Needed: the pinion and axle of a servo's second gear, 5,000 a year. z = 0 is the top face of its lower bush.

- Bushes: brass, bore 2.015 mm once fitted, at z −2.4 to 0 and z 5.3 to 7.7. Their facing ends take thrust; end float 0.3 mm.
- Driven wheel: module 0.3, 48 teeth, 20°, shift −0.35, centres 8.85 mm, face z 2.5 to 5.0. Ratio 48:11.
- Driving wheel, fixed on this part: its web fills z 0.2 to 2.1. The socket is broached to suit this pinion's teeth, pilot Ø3, Ø3.59 across the tooth pockets. It is fitted from below.
- That wheel takes its own 25 N tooth load about 3 mm below z 0.
- At stall: 0.15 N m, about 90 N on this pinion's teeth.
- Speed to 1,130 rpm, in grease.

A pinion with only 11 teeth at module 0.3 has a 2.76 mm root, which leaves little wall around a bore. So I make pinion and axle one solid piece, with journals that can be ground on the outside after hardening. The steel is 16MnCr5, turned from both ends, hobbed and case-hardened.

The journals are 1.98 mm, giving 0.035 mm play in the bushes. The upper one carries about 65 N; 1.25 mm from its root that bends it to some 100 MPa.

Thrust collars of 2.7 mm sit just inside the root diameter, so the hob passes over them. The teeth are shifted +0.35 to match the wheel and run from z 2.1 to 4.8, which covers 2.3 mm of its face. Below them the teeth are turned down to 3.6 mm for 1.9 mm, where the driving wheel presses on up to the shoulder.

The model, in CadQuery:

```python
"""Second pinion. Journal, thrust collar, stub, teeth, thrust collar and journal, from z = 0 up.

Here z = 0 is the lower journal's end, 2.2 mm below the brief's z = 0.
The constants that end in _Z are heights from the servo's base.
"""

import math
import cadquery as cq


class Gear:
    """Involute teeth; shift is in modules, and backlash comes off each tooth."""

    def __init__(self, module, teeth, shift, backlash):
        self.module, self.teeth, self.shift, self.backlash = module, teeth, shift, backlash

    @property
    def tip(self):
        return self.module * (self.teeth + 2 + 2 * self.shift)

    @property
    def root(self):
        return self.module * (self.teeth - 2.5 + 2 * self.shift)


PRESSURE_ANGLE, SHIFT = 20, 0.35
SLOW_BACKLASH = 0.008
SECOND_PINION = Gear(0.3, 11, SHIFT, SLOW_BACKLASH)
SMALL_EDGE = 0.1
CEILING_Z = 33.8
BUSH_SEAT_DEPTH = 2.2
BUSH_L = 2.4
UPPER_THRUST_Z = CEILING_Z + BUSH_SEAT_DEPTH - BUSH_L
POST_Z = 28.1
GEAR_FLOAT = 0.3  # end float between the bushes
THIRD_TOP_Z = UPPER_THRUST_Z - GEAR_FLOAT
HAT_WEB = 1.9
SECOND_STUB_D = 3.6
SECOND_Z = POST_Z - BUSH_SEAT_DEPTH + BUSH_L
SECOND_JOURNAL_D, SECOND_JOURNAL_L, SECOND_THRUST_D, SECOND_THRUST_H = 1.98, 2.2, 2.7, 0.2


def polar(radius, angle):
    return radius * math.cos(angle), radius * math.sin(angle)


def edges_at(part, z):
    """The outer edges of the flat faces at height z."""
    faces = [f for f in part.faces("|Z").vals() if abs(f.Center().z - z) < 1e-4]
    return [e for f in faces for e in f.outerWire().Edges()]


def half_tooth(gear, radius):
    """Half the angle that a tooth takes at this radius."""
    pressure, pitch = math.radians(PRESSURE_ANGLE), gear.module * gear.teeth / 2
    thick = gear.module * (math.pi / 2 + 2 * gear.shift * math.tan(pressure)) - gear.backlash
    roll = math.acos(min(1, pitch * math.cos(pressure) / radius))
    return thick / (2 * pitch) + math.tan(pressure) - pressure - math.tan(roll) + roll


def teeth_outline(gear):
    """All teeth, the first on +x; they run a little past the tip circle, which the blank gives."""
    root, tip, step = gear.root / 2, gear.tip / 2 + 0.03 * gear.module, math.tau / gear.teeth
    radii = [root + (tip - root) * k / 5 for k in range(6)]
    outline = cq.Workplane("XY")
    for k in range(gear.teeth):
        rise, fall = [[polar(r, k * step + side * half_tooth(gear, r)) for r in radii] for side in (-1, 1)]
        outline = outline.lineTo(*rise[0]) if k else outline.moveTo(*rise[0])
        outline = (
            outline.spline(rise[1:], includeCurrent=True)
            .lineTo(*fall[-1])
            .spline(fall[-2::-1], includeCurrent=True)
        )
    return outline.close()


def stepped(steps):
    """A turned blank from z = 0 up: (diameter, length) of each step."""
    blank = cq.Workplane("XY")
    z = 0
    for diameter, length in steps:
        blank = blank.union(cq.Workplane("XY", origin=(0, 0, z)).circle(diameter / 2).extrude(length))
        z += length
    return blank


SECOND_STEPS = [
    (SECOND_JOURNAL_D, SECOND_JOURNAL_L), (SECOND_THRUST_D, SECOND_THRUST_H), (SECOND_STUB_D, HAT_WEB),
    (SECOND_PINION.tip, THIRD_TOP_Z - SECOND_Z - HAT_WEB - 2 * SECOND_THRUST_H),
    (SECOND_THRUST_D, SECOND_THRUST_H), (SECOND_JOURNAL_D, SECOND_JOURNAL_L),
]

length, stub_z = sum(step[1] for step in SECOND_STEPS), SECOND_JOURNAL_L + SECOND_THRUST_H
pinion = stepped(SECOND_STEPS)
edges = [e for z in (0, stub_z, length - stub_z, length) for e in edges_at(pinion, z)]
pinion = pinion.newObject(edges).chamfer(SMALL_EDGE)

result = pinion.intersect(teeth_outline(SECOND_PINION).extrude(length))
```
